In an enclosed 3D printer with a chamber at 50 °C, this part takes warm air from an opening in the rear wall and blows it into the chamber from the right, just below the nozzles; the flow is about 6 l/s, an estimate still to be tested. Measured inward from the flat face of the right column (2 mm aluminium sheet), forward from the rear wall and down from the nozzle tips, the opening spans 2 to 28 mm inward, and reaches from 16 mm down to 94 mm at the column and 69 mm at its inner edge, while the air must leave level and inward, 35 to 165 mm forward and 25 to 60 mm down. The print head sweeps overhead at the level of the tips, the bed's side edge rises and falls 37 mm inward, and 600 are needed a year.

Air comes in from behind and has to leave sideways, beside a column that already offers a flat face. That face serves as the duct's outer wall, so the part is only a roof, an inner face, a sloping floor and a front end, laser-cut and folded from one 1.5 mm sheet. Aluminium 5052 takes the tight bends, and can be stitch-welded to the aluminium column.

The inner face stands 31 mm from the column, which leaves 6 mm to the passing bed. The roof lies 13 mm below the nozzle tips, so the head can travel over it.

Twelve slots of 5 × 26 mm, 11 mm apart, spread the air over 126 mm. Together they open 12 × 125 = 1,500 mm², so 6 l/s leaves at about 4 m/s. The rear end stays open and stops 0.5 mm short of the wall.

The folded front end does not shut tight by itself: it leaves gaps of 1.5 mm to the roof and floor and 0.5 mm to the column, some 160 mm² with the corners, and about a tenth of the air would escape there instead of through the slots. Silicone therefore fills these gaps after welding and painting, as paint won't hold on it, and the one at the wall once the duct is in place.

CAD program (OpenSCAD, mm):

```openscad
// Air duct right. The origin lies on the floor under the printer's middle,
// with x to the right, y to the rear and z up. The column's flat face is at
// COLUMN_X, the rear wall at WALL_Y and the nozzle tips at z = 938.

$fn = 96;

LINER = 1.5;
WALL_Y = 170;
COLUMN_X = 249;
COLUMN_TOP = 925;
DUCT_X = 218;
DUCT_Y = -42;
DUCT_KNEE = 867;
DUCT_BOTTOM = 838;
OUTLET_Y = 70;  // middle of a duct's slots
OUTLET_Z = 896;

LAP = 10;  // a flange is drawn so far into the face that it is folded from
eps = 0.01;

bend = 2 * LINER;
outlets = 12;
outlet = [5, 26];
pitch = 11;

function spaced(count, pitch) = [for (k = [0 : count - 1]) (k - (count - 1) / 2) * pitch];
function left(v) = [-v[1], v[0]];

// The section of a bent sheet. The path follows the outside face and
// turns left at each bend; inside radii are t.
module folded(path, t) {
    last = len(path) - 1;
    steps = $fn / 4;
    ways = [for (k = [0 : last - 1]) (path[k + 1] - path[k]) / norm(path[k + 1] - path[k])];

    // One face of the sheet, with bends of radius r
    function face(r) = [
        path[0] + left(ways[0]) * (2 * t - r),
        for (k = [1 : last - 1])
            let (
                a = ways[k - 1],
                b = ways[k],
                centre = path[k] + left(a + b) * (2 * t / (1 + a * b)),
                start = atan2(a[1], a[0]) - 90,
                turn = acos(a * b)
            )
            for (i = [0 : steps])
                let (angle = start + turn * i / steps)
                centre + r * [cos(angle), sin(angle)],
        path[last] + left(ways[last - 1]) * (2 * t - r)
    ];

    near = face(2 * t);
    far = face(t);
    polygon(concat(near, [for (k = [len(far) - 1 : -1 : 0]) far[k]]));
}

// Extrudes a sketch in (x, z) along y.
module pad_y(start, end) {
    translate([0, end, 0])
        rotate([90, 0, 0])
            linear_extrude(end - start)
                children();
}

// Extrudes a sketch in (y, z) along x.
module pad_x(start, end) {
    translate([start, 0, 0])
        rotate([90, 0, 90])
            linear_extrude(end - start)
                children();
}

module slot(w, h) {
    hull()
        for (side = [-1, 1])
            translate([0, side * (h - w) / 2])
                circle(d = w);
}

difference() {
    union() {
        pad_y(DUCT_Y + bend, WALL_Y - 0.5)
            folded([
                [COLUMN_X, COLUMN_TOP],
                [DUCT_X, COLUMN_TOP],
                [DUCT_X, DUCT_KNEE],
                [COLUMN_X - 1.1, DUCT_BOTTOM]
            ], LINER);

        translate([0, 0, DUCT_KNEE + 4])
            linear_extrude(COLUMN_TOP - 5 - (DUCT_KNEE + 4))
                folded([
                    [DUCT_X, DUCT_Y + LAP],
                    [DUCT_X, DUCT_Y],
                    [DUCT_X + LAP, DUCT_Y]
                ], LINER);

        // Silicone fills the gaps round this front end after welding and
        // painting, and the one at the rear wall once the duct is in place.
        pad_y(DUCT_Y, DUCT_Y + LINER)
            polygon([
                [DUCT_X + bend, COLUMN_TOP],
                [COLUMN_X - 0.5, COLUMN_TOP],
                [COLUMN_X - 0.5, DUCT_BOTTOM],
                [DUCT_X + bend, DUCT_KNEE - bend]
            ]);
    }

    pad_x(DUCT_X - eps, DUCT_X + LINER + eps)
        for (y = spaced(outlets, pitch))
            translate([OUTLET_Y + y, OUTLET_Z])
                slot(outlet[0], outlet[1]);
}
```
